An operator will stroke a grinder's table to and fro all day with this handwheel, left hand only. At the handle 25 N is the limit in steady motion.

The wheel drives a shaft whose pinion has a pitch radius of 14.25 and meshes with the table's rack. The table rolls with about 11 N of drag (2,110 x 0.005); its felt seals add an amount that we haven't measured.

From the outer bearing's face, the shaft is 14 in diameter with a 5 x 5 key, up to a shoulder at 38, and ends in M10. The bearing's inner ring is 22.8 across and turns with the shaft; the outer ring stands still. The handle is a bought machine handle with an M8 stud and a collar of 13.

It lives in abrasive dust and is grabbed anywhere on the rim. 300 a year.

Seal drag is the unknown, so leverage is what I can give. The rim is 192 across with the handle at a radius of 88.5. The allowed 25 N then moves 25 x 88.5 / 14.25 = 155 N of table drag, against 11 from rolling.

I sand cast the wheel in iron and turn hub and rim. Two windows in the web leave two spokes, 26 wide and 8 thick. The web is dished, so the rim stands 24 in front of the bearing's face and fingers fit behind it. The rim is 14 x 26, its outer edges rounded by 7 for the hand. That rounding would leave the handle's collar no full flat, so a seat of 15 is sunk 2 into it. Even there the flat runs only from radius 83 to 93.9, and the collar from 82 to 95: it overhangs by about 1 toward the hub and 1 outward, and bears on the rest.

The hub is 39 long, 1 past the shaft's shoulder, so the nut clamps it. At the back only a ring of 22 touches, which keeps it off the bearing's outer ring.

CAD program (build123d, mm):

```python
"""Table wheel."""

from math import radians, tan
from build123d import *

UP = (0, 0, 1)
DOWN = (0, 0, -1)
SIDES = (-1, 1)
CUT = Mode.SUBTRACT
CAST_FILLET = 3
COLLAR_D = 22
HUB_BORE, HUB_L, RIM_Z = 14, 39, 37
TABLE_WHEEL = (192, 26, 14)
RIM_R, HANDLE_SEAT, HANDLE_SINK = 7, 15, 2
HUB_D, HUB_SEAT, WHEEL_STOCK = 40, (35, 13), 2.5  # seat: diameter, length
SPOKE_W = 26
SPOKE_T = 8
SPOKE_Z = 25


def aim(at, way, turn=0):
    """A place whose z points along way."""
    return Plane(at, x_dir=(0, 1, 0) if way[0] else (1, 0, 0), z_dir=way).location * Rot(0, 0, turn)


def outline(plane, points):
    """A closed sketch through (u, v) or (u, v, corner radius)."""
    with BuildSketch() as sketch:
        Polygon(*[p[:2] for p in points], align=None)
        for u, v, radius in [p for p in points if len(p) == 3 and p[2]]:
            fillet(sketch.vertices().sort_by_distance((u, v, 0))[0], radius)
    return plane * sketch.face()


def block(x0, x1, y0, y1, z0, z1, mode=Mode.ADD):
    with Locations(((x0 + x1) / 2, (y0 + y1) / 2, (z0 + z1) / 2)):
        Box(abs(x1 - x0), abs(y1 - y0), abs(z1 - z0), mode=mode)


def bosses(places, way, d, length, mode=Mode.ADD):
    with Locations(*[aim(at, way) for at in places]):
        Cylinder(d / 2, length, align=(Align.CENTER, Align.CENTER, Align.MIN), mode=mode)


def holes(places, way, d, depth):
    bosses(places, way, d, depth, CUT)


def turned(profile, mode=Mode.ADD):
    """Revolves (diameter, z) or (diameter, z, corner radius) about Z."""
    revolve(outline(Plane.XZ, [(p[0] / 2, *p[1:]) for p in profile]), Axis.Z, mode=mode)


KEYS = {12: (4, 4, 2.5, 1.8), 14: (5, 5, 3, 2.3), 24: (8, 7, 4, 3.3)}  # DIN 6885 by shaft: width, height, depth in shaft and hub


def keyed_bore(d, z0, z1):
    width, _, _, depth = KEYS[d]
    holes([(0, 0, z0)], UP, d, z1 - z0)
    block(0, d / 2 + depth, -width / 2, width / 2, z0, z1, CUT)


HUB_BACK = [(COLLAR_D, 0), (COLLAR_D, 0.5), (HUB_SEAT[0] - 1, 0.5), (HUB_SEAT[0], 1), HUB_SEAT, (HUB_D + 2, HUB_SEAT[1])]


def rim_faces(size):
    return [RIM_Z + s * size[1] / 2 for s in SIDES]


def cast_handwheel(d, wide, back, front, edge, fan=0):
    """Hub, dished web and rim, with stock. Two windows leave a spoke to the handle, and opposite it another, or a fan that offsets the handle's weight."""
    inner, outer, low, high, middle = d - 2 * wide, d + 2 * WHEEL_STOCK, back - WHEEL_STOCK, front + WHEEL_STOCK, (back + front) / 2
    under, over = [[(HUB_D, SPOKE_Z + s * SPOKE_T / 2, CAST_FILLET), (inner, middle + s * SPOKE_T / 2, CAST_FILLET)] for s in SIDES]
    rim = [(inner + 1, low, edge), (outer, low, edge), (outer + 1, middle), (outer, high, edge), (inner + 1, high, edge)]
    with BuildPart() as wheel:
        turned([(0, -WHEEL_STOCK), (HUB_D - 1, -WHEEL_STOCK), *under, *rim, *over[::-1], (HUB_D - 1, HUB_L + WHEEL_STOCK, 4.5), (0, HUB_L + WHEEL_STOCK)])
        with BuildSketch() as windows:
            Circle(inner / 2 - 0.2)
            Circle(HUB_D / 2 + 0.4, mode=CUT)
            Rectangle(d, SPOKE_W, mode=CUT)
            if fan:
                Polygon((0, 0), *[(-d, -s * d * tan(radians(fan / 2))) for s in SIDES], align=None, mode=CUT)
            fillet(windows.vertices(), 2 * CAST_FILLET)
        extrude(amount=high, taper=1, mode=CUT)
        fillet(wheel.edges(Select.LAST).filter_by(lambda e: abs((e % 0.5).Z) < 0.9), CAST_FILLET)
    return wheel.part


def cast_table_wheel():
    d, _, wide = TABLE_WHEEL
    return cast_handwheel(d, wide, *rim_faces(TABLE_WHEEL), RIM_R)


TABLE_HANDLE = (TABLE_WHEEL[0] / 2 - HANDLE_SEAT / 2, 0, rim_faces(TABLE_WHEEL)[1] - HANDLE_SINK)

(d, _, wide), (back, front) = TABLE_WHEEL, rim_faces(TABLE_WHEEL)
with BuildPart() as wheel:
    add(cast_table_wheel())
    turned([(0, 0), *HUB_BACK, (d - 2 * wide, back), (d, back, RIM_R), (d, front, RIM_R), (HUB_D, front), (HUB_D, HUB_L), (0, HUB_L)], Mode.INTERSECT)
    holes([TABLE_HANDLE], UP, HANDLE_SEAT, HANDLE_SINK + 1)
    holes([TABLE_HANDLE], DOWN, 8, front - back)
    keyed_bore(HUB_BORE, 0, HUB_L)

result = wheel.part
```
